- The housing between the two end shields of a robot's servo motor. It holds the stator and sheds its heat.
- Datum: front end, on the motor's axis.
- Stator: steel, 115 mm across and 90 mm long. Its windings stand 12 mm past each end. It has a pocket for an M4 screw at mid-length, at 180°.
- End shields: each enters the bore by 4 mm and needs 1 mm to the windings. The front one has four M6 screws on a 134 mm circle, at 45°, 135°, 225° and 315°; the rear one has two, opposite each other, on the same circle, at 135° and 315° seen from the front.
- Motor mounting: four M10 screw heads, 16 mm across, stand beside the jacket's first 10 mm on a 158 mm circle, at 0°, 90°, 180° and 270°. A key must pass along the jacket to them.
- Torque: 28 N m peak. The motor runs hot.
- 24 a year.

Two rings of screws compete for the same space. The M6 threads reach out to a radius of 70, while the M10 heads begin at 71, so a round jacket has no room for a wall. An octagon does. It is 130 across flats, which leaves 6 beside each M10 head, and its corner faces lie 76 out, with 6 of metal round each thread.

The length adds up from the neighbours: 90 + 2 × (12 + 4 + 1) = 124.

Aluminium 6061-T6 carries heat well and mills quickly from bar. The bore is 114.91, so the jacket is heated and shrunk on the stator with 0.09 of grip. Aluminium grows more than steel, and about 70 K of warming uses that grip up. An M4 set screw through the wall therefore enters the stator's pocket. Alone it would carry 28/0.0575 = 490 N.

Chamfers of 0.5 lead the stator in. The M6 holes are 21 deep.

CAD program (OpenSCAD, mm):

```openscad
// Large motor jacket. z = 0 is the motor's mounting face and z points to the front; the jacket's front end lies at z = -18.

$fn = 96;
eps = 0.01;

af = 130;
bevel = 22;
ft = 18;
tie = 134;
tie_m = 6;
stator = 115;
jacket = 124;
shrink = 0.09;

jacket_end = -ft - jacket;
jacket_bore = stator - shrink;
bore = jacket_bore / 2;
bore_chamfer = 0.5;
tie_depth = 3 * tie_m + 3;
stator_screw_d = 4;


module octagon() {
    a = af / 2;
    b = af / 2 - bevel;
    polygon([[a, -b], [a, b], [b, a], [-b, a], [-a, b], [-a, -b], [-b, -a], [b, -a]]);
}

module bore_cutter() {
    rotate_extrude($fn = 240)
        polygon([
            [0, -ft + eps],
            [0, jacket_end - eps],
            [bore + bore_chamfer, jacket_end - eps],
            [bore + bore_chamfer, jacket_end],
            [bore, jacket_end + bore_chamfer],
            [bore, -ft - bore_chamfer],
            [bore + bore_chamfer, -ft],
            [bore + bore_chamfer, -ft + eps]
        ]);
}

module ties() {
    for (a = [45, 135, 225, 315])
        rotate([0, 0, a])
            translate([tie / 2, 0, -ft - tie_depth])
                cylinder(d = tie_m, h = tie_depth + eps);
}

module shield_screws() {
    for (a = [135, 315])
        rotate([0, 0, a])
            translate([tie / 2, 0, jacket_end - eps])
                cylinder(d = tie_m, h = tie_depth + eps);
}

// The jacket is shrunk on; a set screw in a pocket of the stator holds it when the motor is hot.
module stator_screw() {
    translate([-af / 2 - eps, 0, -ft - jacket / 2])
        rotate([0, 90, 0])
            cylinder(d = stator_screw_d, h = af / 2 - bore + 1 + eps);
}


difference() {
    translate([0, 0, jacket_end])
        linear_extrude(height = jacket)
            octagon();
    bore_cutter();
    ties();
    shield_screws();
    stator_screw();
}
```
